In a robot's forearm, a motor's pinion drives a hollow shaft. Design the gear on that shaft.

- Pinion: module 2, 28 teeth, 20° pressure angle, 82 mm from the shaft's axis. Its teeth lie 3 to 16 mm in front of the shaft's shoulder.
- Shaft: seat 25.02 mm across and 16 mm long, ending at a shoulder flush with a ball bearing's inner ring, 40 mm bore and 49 mm outside. Key 5 × 5 × 12 mm.
- The bearing's housing stands 5 mm out past that shoulder, toward the gear.
- Another gear turns 17 mm in front of the shoulder; a bore of 116 mm surrounds both.
- The gear goes on when shaft and bearings are already in the forearm. No pressing force may pass through the bearings.
- Up to 18 N m, either way, at up to 1,800 rpm, in grease.

At 82 mm from a 28-tooth pinion of module 2, the gear has 54 teeth and is 112 mm across its tips, 2 mm inside the surrounding bore.

The teeth are 10 mm wide. At 18 N m they carry 333 N, only a few tens of MPa at the root, so wear matters more than strength. I use 42CrMo4, hobbed and then induction-hardened on the teeth.

The housing stands out 5 mm, so a hub 6 mm long carries the toothed disc 1 mm clear of it. The hub is 46 mm across and bears on the shoulder and the inner ring, not on the shields. The whole gear is 16 mm long, as the seat is.

A press fit is ruled out by the bearings behind it. The bore is ground to 25.05 mm, slides on by hand over the key, and is set in retaining compound, which takes up the 0.03 mm of play.

The part in build123d (millimetres):

```python
"""Pitch gear. It goes on with its shaft in the forearm, so it slides onto its key, in retaining compound: no press works through the bearings.

z runs along the shaft toward its shoulder, which is at z = 40; the gear's front face is at z = 24.
"""

import math
from build123d import *

TIGHT = 0.02  # a press fit, on the shaft
BOND = 0.03  # the play of a seat that is filled with retaining compound
LEAD = 0.5  # lead-in chamfer


def polar(radius, angle):
    return radius * math.cos(math.radians(angle)), radius * math.sin(math.radians(angle))


def raised(places, z):
    return [p * Pos(0, 0, z) for p in places]


KEY_5 = (5, 5, 12, 3)
BIG_MITRE = (2, 30, 25, 24, 40, 46)  # module and teeth of a mitre gear with the same seat; then what this gear shares with it: nominal bore, z of the front and of the shoulder, hub
SPUR_THIN = 0.03
WRIST_MODULE = 2
DRIVEN_TEETH = 54
CUTS = []


def note(kind, places, **sizes):
    CUTS.append(dict(kind=kind, places=places, **sizes))


def half_section(points):
    """A turned shape's section from corners (diameter, z) or (diameter, z, radius)."""
    with BuildSketch(Plane.XZ) as section:
        with BuildLine():
            Polyline(*[(d / 2, z) for d, z, *_ in points], close=True)
        make_face()
        for d, z, radius in (p for p in points if len(p) > 2):
            fillet(section.vertices().sort_by_distance((d / 2, z, 0))[0], radius)
    return section.sketch


def round_body(points):
    with BuildPart() as body:
        revolve(half_section(points), Axis.Z)
    return body.part


def sink(places, steps, mode=Mode.SUBTRACT):
    """Takes a round, stepped shape away at each place; steps are (diameter, z), from the mouth inward."""
    tool = round_body([(0, steps[0][1]), *steps, (0, steps[-1][1])])
    with Locations(*places):
        add(tool, mode=mode)


def drilled(places, d, depth, through=True):
    sink(places, [(d, 4), (d, -depth - 2 * through)] if through else [(d, 0), (d, -depth)])
    note("drill", places, d=d, depth=depth, through=through)


def key_reach(d, key):
    return d / 2 + key[1] - key[3] + 0.3


def key_room(d, key, low, high):
    return prism(oblong(0, key_reach(d, key), -key[0] / 2, key[0] / 2), Plane.XY, low - 1, high + 1)


def hub_keyway(d, key, low, high):
    add(key_room(d, key, low, high), mode=Mode.SUBTRACT)
    note("broach", [], w=key[0], to=key_reach(d, key), low=low, high=high)


def chamfered(points, lead):
    """A stepped section, given counter-clockwise, with a chamfer on each square outside corner."""
    out = []
    for before, (d, z), after in zip(points[-1:] + points, points, points[1:] + points[:1]):
        a, b = Vector((before[0] - d) / 2, before[1] - z), Vector((after[0] - d) / 2, after[1] - z)
        if d and abs(a.dot(b)) < 1e-6 and a.cross(b).Z < 0 and min(a.length, b.length) > 2.4 * lead:
            out += [(d + 2 * lead * v.X / v.length, z + lead * v.Y / v.length) for v in (a, b)]
        else:
            out.append((d, z))
    return out


def stepped(low, outside, inside=None, lead=LEAD):
    """Section of a turned piece that starts at z = low; outside and inside are (diameter, z where it ends)."""
    def side(steps):
        return [p for (d, end), start in zip(steps, [low] + [s[1] for s in steps]) for p in ((d, start), (d, end))]
    return chamfered(side(outside) + side(inside or [(0, outside[-1][1])])[::-1], lead)


def turned(points):
    revolve(half_section(points), Axis.Z)
    note("turn", [], section=points)


def flank(module, count, backlash):
    """One side of an involute tooth: (radius, angle from the tooth's middle), from root to tip."""
    pitch, pressure = module * count / 2, math.radians(20)
    base, root, tip = pitch * math.cos(pressure), pitch - 1.25 * module, pitch + module
    half = (math.pi * module / 2 - backlash) / 2 / pitch + math.tan(pressure) - pressure
    radii = [root + (tip - root) * k / 5 for k in range(6)]
    return [(r, half - math.tan(a := math.acos(min(base / r, 1))) + a) for r in radii]


def tooth_gap(side, count, out):
    """The outline between one tooth's side and the next tooth's; out leads past the tips."""
    other = [Vector(p.X, -p.Y, p.Z).rotate(Axis.Z, 360 / count) for p in side]
    mouth = Wire.make_polygon([side[-1], side[-1] + out, other[-1] + out, other[-1]], close=False)
    return Wire([Edge.make_spline(side), *mouth.edges(), Edge.make_spline(other), Edge.make_line(other[0], side[0])])


def hobbed(module, count, low, high):
    """Involute teeth on the blank; a tooth points along +x."""
    backlash = SPUR_THIN * module
    side = [Vector(r * math.cos(a), r * math.sin(a), low - 0.01) for r, a in flank(module, count, backlash)]
    gap = tooth_gap(side, count, Vector(*polar(module, 180 / count)))
    with PolarLocations(0, count):
        add(Solid.extrude(Face(gap), (0, 0, high - low + 0.02)), mode=Mode.SUBTRACT)
    note("hob", [], module=module, teeth=count, low=low, high=high, backlash=backlash)


def outline(*points, r=0):
    """A flat outline from corners (u, v) or (u, v, radius), counter-clockwise."""
    with BuildSketch() as flat:
        Polygon(*[p[:2] for p in points], align=None)
        for u, v, radius in [(*p, r)[:3] for p in points]:
            if radius:
                fillet(flat.vertices().sort_by_distance((u, v, 0))[0], radius)
    return flat.sketch


def oblong(u0, u1, v0, v1, r=0):
    return outline((u0, v0), (u1, v0), (u1, v1), (u0, v1), r=r)


def prism(flat, plane, low, high):
    with BuildPart() as body:
        extrude(plane.offset(low) * flat, high - low, dir=plane.z_dir)
    return body.part


def wheel(module, count, bore, key, low, high, hub, holes=()):
    """A spur gear with 10 of teeth and a hub behind them."""
    with BuildPart() as gear:
        turned(stepped(low, [(module * (count + 2), low + 10), (hub, high)], [(bore, high)]))
        hub_keyway(bore, key, low, high)
        if holes:
            drilled(raised(holes, low + 10), 14, 10)
        hobbed(module, count, low, low + 10)
    return gear.part


result = wheel(WRIST_MODULE, DRIVEN_TEETH, BIG_MITRE[2] + TIGHT + BOND, KEY_5, *BIG_MITRE[3:])
```
